- White front cover of a hotel robot's body, with the cabin's doorway in it.
- Datum: on the floor, midway between the drive wheels; x runs backward, z up.
- Styled skin, full ovals: front at x = −242, −238, −198, −120 and half width 255, 246, 228, 196 at z = 230, 440, 650, 860.
- It meets the side shells on two upright planes from x = 20, y = 0, each 40° off straight ahead. From z = 264 up, the side shells' edges reach 4.4 mm past these planes toward the front, 1.6 mm under the skin. The cover ends above at the cap, on a plane through z = 819 at x = 0 that falls 8° toward the front. It ends below at z = 238, 0.6 mm above the base's rim.
- Doorway: 240 x 270 mm, from z = 390 up. Behind it two leaves turn about x = −10; their outside radius is 212.5 mm at z = 328 and 152.5 at z = 762.
- Steel tabs with M4 threads, facing forward: x = −134, y = ±45, z = 784; and x = −222, y = ±70, z = 264.
- Two floor sensors look out at y = ±144, z = 254; each needs 15 x 12 mm.
- 2,400 a year.

The doorway takes out most of the front, so what remains is a frame that must hold its own shape. It is moulded in ABS with 3.5 mm walls.

The skin stands well ahead of the leaves. A reveal of the same thickness therefore runs back from the doorway's edge and stops 2.5 mm short of the leaves' sweep. It flares 3.5° outward so that the mould's halves can part there, and its outer edge is rounded 5.1 mm for hands and parcels.

Along each side seam, from z = 262 up, the wall thins to a lip, 1.4 mm thick and 5 mm wide, that laps over the side shell. A small gap then shows no light or inside parts. The lowest 26 mm of the seam has no lap, and its 0.6 mm gap stays open.

The four tabs lie behind the skin, so screw wells reach back to them. They are 9 mm across at the floor and widen outward, with 3 mm under the screw's head and a 4.5 mm hole. All four screws come out from the front, and the shell comes straight off.

Two windows near the lower edge, about 20 x 16 mm at the skin, clear the sensors' view.

The model, in FreeCAD:

```python
"""Front shell."""

import math

import FreeCAD as App
import Part
from FreeCAD import Vector

WALL = 3
SEAM = 0.6
FRONT_FULLNESS, REAR_FULLNESS = 2.5, 3.1
BODY = ((230, -242, 252, 255), (440, -238, 247, 246), (650, -198, 238, 228), (860, -120, 214, 196))
BODY_Z = 238
THICK_WALL = 3.5
TUCK, TUCK_HEIGHT = 1.4, 14
CAP_SEAM_Z, CAP_SLOPE = 819, 8
FRONT_SEAM_X, FRONT_SEAM_ANGLE = 20, 40
SEAM_LAP = 5
SEAM_LAP_Z = 264
SEAM_LIP = 1.4
DRAFT, SHUT_OFF = 1, 3.5  # the lean of a moulded wall, and of an edge from which the mould's halves shut on each other
INSIDE_ROUND = 1.6
CABIN_X, CABIN_Z, CABIN_HEIGHT, CABIN_R, CABIN_TOP_R = -10, 328, 434, 206, 146
DOOR_WIDTH, DOOR_HEIGHT, DOOR_X, DOOR_Z, DOOR_CORNER = 240, 270, -125, 390, 25
LEAF_GAP = 3.5
TOP_SCREW_Z = 784
FRONT_TOP_SCREW_Y, FRONT_TOP_X = 45, -134
FRONT_FOOT_SCREW, FRONT_FOOT_X = (70, 264), -222
LOOKOUT_WINDOW = (19, 15)
LOOKOUT_WINDOW_AT = (-230, 144, 254)
FORWARD, BACKWARD = Vector(-1, 0, 0), Vector(1, 0, 0)


def tan(degrees):
    return math.tan(math.radians(degrees))


def polar(radius, degrees):
    return radius * math.cos(math.radians(degrees)), radius * math.sin(math.radians(degrees))


def both_sides(points):
    """Each point and its mirror image across the middle plane y = 0."""
    return [Vector(x, side * y, z) for x, y, z in points for side in (-1, 1)]


def between(rows, at):
    """The values of the smooth curve through all rows, at a place between them."""
    weights = [math.prod((at - b[0]) / (a[0] - b[0]) for b in rows if b is not a) for a in rows]
    return [sum(w * row[k] for w, row in zip(weights, rows)) for k in range(1, len(rows[0]))]


def skin_point(rows, angle, z, depth=0.0):
    """A point that lies depth under the skin; the angle runs from the left side toward the rear."""
    front, rear, half = between(rows, z)
    rates = [b - a for a, b in zip((front, rear, half), between(rows, z + 1))]
    front, rear, half = (v + way * depth * math.hypot(1, rate) for v, way, rate in zip((front, rear, half), (1, -1, -1), rates))
    across, along = polar(1, angle)
    fullness = REAR_FULLNESS if along > 0 else FRONT_FULLNESS
    reach = (abs(along) ** fullness + abs(across) ** fullness) ** (-1 / fullness)
    return Vector((front + rear) / 2 + (rear - front) / 2 * reach * along, -half * reach * across, z)


AROUND = [-90 + 11.25 * k for k in range(17)]


def spline(points, start, end):
    """A cubic spline through points at the parameters 0, 1, 2..., with the given derivatives at its ends."""
    count = len(points)
    ways, shares = [start], [0.0]
    for before, after in zip(points, points[2:]):
        shares.append(1 / (4 - shares[-1]))
        ways.append(((after - before) * 3 - ways[-1]) * shares[-1])
    ways.append(end)
    for k in range(count - 2, 0, -1):
        ways[k] = ways[k] - ways[k + 1] * shares[k]

    leaving = [p + way * (1 / 3) for p, way in zip(points, ways)]
    arriving = [p - way * (1 / 3) for p, way in zip(points, ways)]
    poles = [points[0], leaving[0]]
    poles += [arriving[k + 1] * 2 - leaving[k] for k in range(count - 2)]
    poles += [arriving[-1], points[-1]]
    curve = Part.BSplineCurve()
    curve.buildFromPolesMultsKnots(poles, [4] + [1] * (count - 2) + [4], [float(k) for k in range(count)], False, 3)
    return curve.toShape()


def hoop(left):
    """A closed outline from the points of its left half, front to rear."""
    half = spline(left, Vector(0, left[1].y, 0), Vector(0, -left[-2].y, 0))
    return Part.Wire([half, half.mirror(Vector(0, 0, 0), Vector(0, 1, 0))])


def oval(rows, z, depth):
    return hoop([skin_point(rows, angle, z, depth) for angle in AROUND])


def hull(rows, depth, low, high):
    """The solid inside the skin, less depth, between two heights."""
    return Part.makeLoft([oval(rows, low + (high - low) * k / 4, depth) for k in range(5)], True, False, False, 8)


def tapered(rows, *levels):
    """A solid with straight flanks through ovals (z, depth)."""
    return Part.makeLoft([oval(rows, z, depth) for z, depth in levels], True, True)


def slab(x, y, z):
    """A box between pairs of limits."""
    return Part.makeBox(x[1] - x[0], y[1] - y[0], z[1] - z[0], Vector(x[0], y[0], z[0]))


def peg(start, way, diameter, length, draft=0.0):
    """A round boss or core pin; it widens from start by draft."""
    if not draft:
        return Part.makeCylinder(diameter / 2, length, start, way)
    return Part.makeCone(diameter / 2, diameter / 2 + length * tan(draft), length, start, way)


def pad(start, way, size, radius, length, draft):
    """A rounded rectangle, upright and across the body, raised forward or backward; it widens by draft."""
    a, b = size[0] / 2 - radius, size[1] / 2 - radius
    outlines = []
    for rise, more in ((0, 0), (length, length * tan(draft))):
        arcs = [
            Part.makeCircle(radius + more, Vector(x, y, 0), Vector(0, 0, 1), 90 * k, 90 * k + 90)
            for k, (x, y) in enumerate(((a, b), (-a, b), (-a, -b), (a, -b)))
        ]
        edges = []
        for k in range(4):
            edges += [Part.makeLine(arcs[k - 1].Vertexes[-1].Point, arcs[k].Vertexes[0].Point), arcs[k]]
        outline = Part.Wire(edges)
        outline.Placement = App.Placement(start + way * rise, App.Rotation(Vector(0, 1, 0), Vector(0, 0, 1), Vector(1, 0, 0)))
        outlines.append(outline)
    return Part.makeLoft(outlines, True, True)


def above_cap_seam(more):
    """All that lies above the cap's sloping seam, raised by more."""
    box = Part.makeBox(2400, 2400, 1200, Vector(-1200, -1200, more))
    return box.transformed(App.Placement(Vector(0, 0, CAP_SEAM_Z), App.Rotation(Vector(0, 1, 0), -CAP_SLOPE)).toMatrix())


def tuck():
    """Turns the shells' lower edge in."""
    return tapered(BODY, (BODY_Z, TUCK), (BODY_Z + 2 * TUCK_HEIGHT, -TUCK), (900, -150))


def front_wedge(more):
    """The front shell's share of the body, between its two upright seams."""
    tip = FRONT_SEAM_X + more / math.sin(math.radians(FRONT_SEAM_ANGLE))
    corners = [
        Vector(tip, 0, 100),
        Vector(tip - 900, 900 * tan(FRONT_SEAM_ANGLE), 100),
        Vector(tip - 900, -900 * tan(FRONT_SEAM_ANGLE), 100),
    ]
    return Part.Face(Part.makePolygon(corners + corners[:1])).extrude(Vector(0, 0, 1000))


def cabin_radius(z):
    return CABIN_R + (CABIN_TOP_R - CABIN_R) * (z - CABIN_Z) / CABIN_HEIGHT


def cabin_cone(more, low, high):
    return Part.makeCone(cabin_radius(low) + more, cabin_radius(high) + more, high - low, Vector(CABIN_X, 0, low))


def moulded(skin, core, zone):
    """A moulding: the skin's solid, hollowed by its core, and trimmed to its zone."""
    return zone.cut(core).common(skin).removeSplitter()


def doorway(more):
    middle = Vector(DOOR_X, 0, DOOR_Z + DOOR_HEIGHT / 2)
    return pad(middle, FORWARD, (DOOR_WIDTH + 2 * more, DOOR_HEIGHT + 2 * more), DOOR_CORNER + more, 200, SHUT_OFF)


def rounded_doorway(core, more, radius):
    """A core or a skin less the doorway, with the edges rounded where the two meet."""
    rest = core.cut(doorway(more)).Solids[0]
    middle_z = DOOR_Z + DOOR_HEIGHT / 2
    mouth = [
        edge for edge in rest.Edges
        if all(v.X < DOOR_X - 1 and abs(v.Z - middle_z) < DOOR_HEIGHT / 2 + 30 for v in edge.Vertexes)
    ]
    return rest.makeFillet(radius, mouth).Solids[0]


def front_seats():
    """Where the front shell's screw wells meet the four steel tabs."""
    return both_sides([(FRONT_TOP_X, FRONT_TOP_SCREW_Y, TOP_SCREW_Z), (FRONT_FOOT_X, *FRONT_FOOT_SCREW)])


def leaf_room():
    """What the door leaves sweep, with their clearance."""
    return cabin_cone(LEAF_GAP + WALL + 2.5, DOOR_Z - 30, DOOR_Z + DOOR_HEIGHT + 30)


def front_shell_forms():
    skin = rounded_doorway(hull(BODY, 0, 220, 880), 0, INSIDE_ROUND + THICK_WALL).common(tuck())
    rebates = hull(BODY, SEAM_LIP, SEAM_LAP_Z - 2, 870).cut(front_wedge(-SEAM_LAP))
    core = rounded_doorway(hull(BODY, THICK_WALL, 210, 890), THICK_WALL, INSIDE_ROUND).fuse(leaf_room()).fuse(rebates)
    for spot in both_sides([LOOKOUT_WINDOW_AT]):
        core = core.fuse(pad(spot, BACKWARD, LOOKOUT_WINDOW, 6, 30, 3 * DRAFT))
    for seat in front_seats():
        core = core.cut(peg(seat, FORWARD, 14, 40, DRAFT)).fuse(peg(seat + Vector(1, 0, 0), FORWARD, 4.5, WALL + 2))
        skin = skin.cut(peg(seat - Vector(WALL, 0, 0), FORWARD, 9, 40, DRAFT))
    zone = slab((-330, -80), (-330, 330), (BODY_Z - 6, 840)).common(front_wedge(0))
    return skin.cut(above_cap_seam(-SEAM)), core, zone


result = moulded(*front_shell_forms())
Part.show(result)
```
